At the rear of a robot's rolling forearm, a 56 mm liner pipe has to be held on the end of a turning sleeve, and the cable chamber round it closed. Take the sleeve's end face as zero and rearward as plus. The sleeve is 92 mm across, with three M4 threads on an 80 mm circle; rubber lips round it reach 95 mm. A fixed cover with a 112 mm hole lies from 5 to 8 mm. A V-ring for a 110 mm shaft, 8 mm wide, must sit from −3 to 5 mm and run on that cover. Hoses enter through a clear 50 mm. The part turns ±200° at up to 420°/s and bears half of a 1.3 kg pipe with about 1 kg of hoses in it. Quantity: 1,000 a year.

Everything here is round, so it is turned from 6061-T6 and then drilled. The outside is 110 mm for the V-ring, which leaves a 1 mm gap inside the fixed cover. The rear face ends flush with that cover.

The V-ring needs a seat that reaches 3 mm forward of the sleeve's end. A rim 6 mm thick does this, bored to 98 mm so that it clears the rubber lips.

The pipe enters a 56.1 mm socket, 5 mm deep, and stops on a shoulder with a 50 mm hole. The 0.05 mm gap round it suits adhesive. The hole's rear edge is chamfered for the hoses. The three screw heads sit in counterbores 4.5 mm deep, with 3.5 mm of metal under them, so that nothing catches the hoses.

The part in CadQuery (millimetres):

```python
"""Guide flange. Here z runs forward along the forearm's axis and the sleeve's end lies at z = 137, so the rear face, at 8 mm in the brief, is at z = 129."""

import cadquery as cq

J4_REAR = 132
CHAMBER_SHEET = 3
SLEEVE_REAR = 137
SLEEVE_HUB = 92
GUIDE_PIPE = 56
PASSAGE = 50
GUIDE_FLANGE = 110
GUIDE_BOLTS_PCD, GUIDE_BOLTS_COUNT = 80, 3
GUIDE_BOLTS_HOLE, GUIDE_BOLTS_COUNTERBORE = 4.5, 8  # M4
GUIDE_BOLTS_HEAD = SLEEVE_REAR - 3.5  # the heads bear at this z
V_RING_WIDE, GUIDE_RECESS = 8, SLEEVE_HUB + 6  # the V-ring as fitted; its seat on the flange reaches over the sleeve's end

rear, front = J4_REAR - CHAMBER_SHEET, J4_REAR + V_RING_WIDE

# (diameter, height)
guide_flange_profile = [
    (PASSAGE + 3, rear),
    (GUIDE_FLANGE - 2, rear),
    (GUIDE_FLANGE, rear + 1),
    (GUIDE_FLANGE, front),
    (GUIDE_RECESS, front),
    (GUIDE_RECESS, SLEEVE_REAR),
    (GUIDE_PIPE + 1.1, SLEEVE_REAR),
    (GUIDE_PIPE + 0.1, SLEEVE_REAR - 0.5),
    (GUIDE_PIPE + 0.1, J4_REAR),
    (PASSAGE, J4_REAR),
    (PASSAGE, rear + 1.5),
]

part = (
    cq.Workplane("XZ")
    .polyline([(d / 2, z) for d, z in guide_flange_profile])
    .close()
    .revolve(360, (0, 0, 0), (0, 1, 0))
)

# screw holes, counterbored from the rear face
part = (
    part.faces("<Z")
    .workplane(origin=(0, 0, rear))
    .polarArray(GUIDE_BOLTS_PCD / 2, 0, 360, GUIDE_BOLTS_COUNT)
    .cboreHole(GUIDE_BOLTS_HOLE, GUIDE_BOLTS_COUNTERBORE, GUIDE_BOLTS_HEAD - rear)
)

result = part
```
